A tracked pool cleaner scrubs the floor with rollers, and this part is the scrubbing surface of one roller half. It sits on a plastic tube of 50 mm outside diameter; tube and end flanges together are 136.2 mm long. The axis runs 39.8 mm over the pool's floor, under a hood of 44 mm radius. The half turns at 140 rpm with about 0.15 N m, and must follow tiles and joints without lifting the machine off its tracks. It works in chlorinated water and is replaced when worn. Production takes 120,000 a year.

To touch an uneven floor without carrying weight, the surface must be soft and deep, so I choose fins of TPE. They reach a radius of 40.3 mm as moulded, and 40.8 mm once the sleeve is stretched over its tube. That is 1 mm past the floor, and stays 3.2 mm clear of the hood.

Twenty fins stand 12 mm high, 1.4 mm thick at the root and 0.9 mm at the tip. Slits of 1.1 mm cut each into seven leaves, which bend one by one over a joint.

The sleeve's bore is 48.9 mm. Stretched by 2 % over the tube, it grips without glue and can be pulled off when worn. Its wall is about 3.5 mm.

At 120,000 a year it is moulded in one shot with four radial slides. Four of the fins lie exactly where the slides part. The others lean at most 27 degrees to the slide's pull, and bend as they leave the steel.

CAD program (build123d, mm):

```python
"""Brush sleeve. Its z runs along the roller's axis, outward from the middle of the machine; the sleeve starts at z = 2.8."""

import math
from build123d import *

DRAFT = 1
BRUSH_R = 40.3
BRUSH_X = (2.8, 139)
FINS = 20
FIN_LEAVES = 7
FIN_T = 1.4
FIN_SLIT = 1.1
FIN_START = 180 / FINS  # in the sleeve's mould, four fins lie where the slides part
SLEEVE_D = 56
TUBE_D = 50


def slope(degrees):
    return math.tan(math.radians(degrees))


def outline(corners, inset=0):
    """A closed wire through corners (u, v) or (u, v, radius), moved inward by inset."""
    points = [Vector(c[0], c[1]) for c in corners]
    hand = math.copysign(1, sum(a.cross(b).Z for a, b in zip(points, points[1:] + points[:1])))
    turns = []
    for k, corner in enumerate(corners):
        come, go = (points[k] - points[k - 1]).normalized(), (points[(k + 1) % len(points)] - points[k]).normalized()
        tip = points[k] + Vector(-come.Y - go.Y, come.X + go.X) * (hand * inset / (1 + come.dot(go)))
        r = max(corner[2] - math.copysign(1, come.cross(go).Z) * hand * inset, 0.3) if len(corner) > 2 and corner[2] else 0
        reach = r * math.tan(math.acos(min(come.dot(go), 1)) / 2)
        turns.append((tip - come * reach, come, tip + go * reach))
    edges = []
    for (start, way, end), following in zip(turns, turns[1:] + turns[:1]):
        if start != end:
            edges.append(Edge.make_tangent_arc(start, way, end))
        if end != following[0]:
            edges.append(Edge.make_line(end, following[0]))
    return Wire(edges)


def pad(corners, a, b, plane=Plane.XY, draft=DRAFT, inset=0):
    """An extrusion from level a to level b of the plane, which narrows by its draft as it goes."""
    start = plane.offset(a) * outline(corners, inset)
    if not draft:
        return Solid.extrude(Face(start), plane.z_dir * (b - a))
    return Solid.make_loft([start, plane.offset(b) * outline(corners, inset + abs(b - a) * slope(draft))], ruled=True)


def ring_of(shape, count, start=0):
    return [Rot(Z=start + 360 * k / count) * shape for k in range(count)]


leaf = (BRUSH_X[1] - BRUSH_X[0] + FIN_SLIT) / FIN_LEAVES
with BuildPart() as sleeve:
    with BuildSketch(Plane.XY.offset(BRUSH_X[0])):
        Circle(SLEEVE_D / 2)
        Circle(TUBE_D / 2 - 0.55, mode=Mode.SUBTRACT)  # stretched over the tube
    extrude(amount=BRUSH_X[1] - BRUSH_X[0])
    fin = [(SLEEVE_D / 2 - 0.5, -FIN_T / 2), (BRUSH_R, -0.45), (BRUSH_R, 0.45), (SLEEVE_D / 2 - 0.5, FIN_T / 2)]
    add([copy for k in range(FIN_LEAVES) for copy in ring_of(pad(fin, BRUSH_X[0] + k * leaf, BRUSH_X[0] + (k + 1) * leaf - FIN_SLIT, draft=0), FINS, FIN_START)])

result = sleeve.part
```
